This is the tool that touches the work in a 20 t press. It stands in a sliding crossbar, a box section 50 mm high with 4 mm walls, through 35 mm holes in the upper and lower walls. A jack seat plate lies on the crossbar's upper face and pushes down on the part with 196 kN; the force should not pass through the thin box. Counting from the crossbar's underside, the tip must reach at least 70 mm down, so that it can drive a bearing through the gap between 40 mm thick support plates. The tip meets hardened bearing rings and shafts. The crossbar is mild steel, and 3,000 tools are needed a year.

A plain round bar, 135 mm long, takes the force straight from seat to work. Its top is level with the crossbar's upper face, so the seat bears on it directly and the box only holds it. The 85 mm below the crossbar pass the 40 mm plates with 45 mm to spare.

At 35 mm diameter the stress is 196,000 / 962 = 204 MPa, and 244 MPa on the tip's face inside its 1.5 mm chamfer. C45 carries that, and its tip can be induction hardened to 48 HRC against dents from hard rings.

The upper 51 mm are eased to 34.8 mm to enter both holes. Welds at the crossbar's walls hold the pin. C45 needs preheating for them, and they lie over 80 mm from the hard tip, which they would otherwise soften.

The bar is turned, with both ends chamfered.

CAD program (CadQuery, mm):

```python
"""Press pin, standing on its tip at z = 0; the crossbar's underside is at z = 85."""

import cadquery as cq

BAR_H = 50
NOSE_D, NOSE_L, NOSE_CHAMFER = 35, 135, 1.5  # press pin
NOSE_SHANK = NOSE_D - 0.2  # where it passes through the crossbar

pin = (
    cq.Workplane("XY")
    .circle(NOSE_D / 2)
    .extrude(NOSE_L - BAR_H - 1)
    .faces(">Z")
    .workplane()
    .circle(NOSE_SHANK / 2)
    .extrude(BAR_H + 1)
)
pin = pin.faces("<Z or >Z").edges().chamfer(NOSE_CHAMFER)

result = pin
```
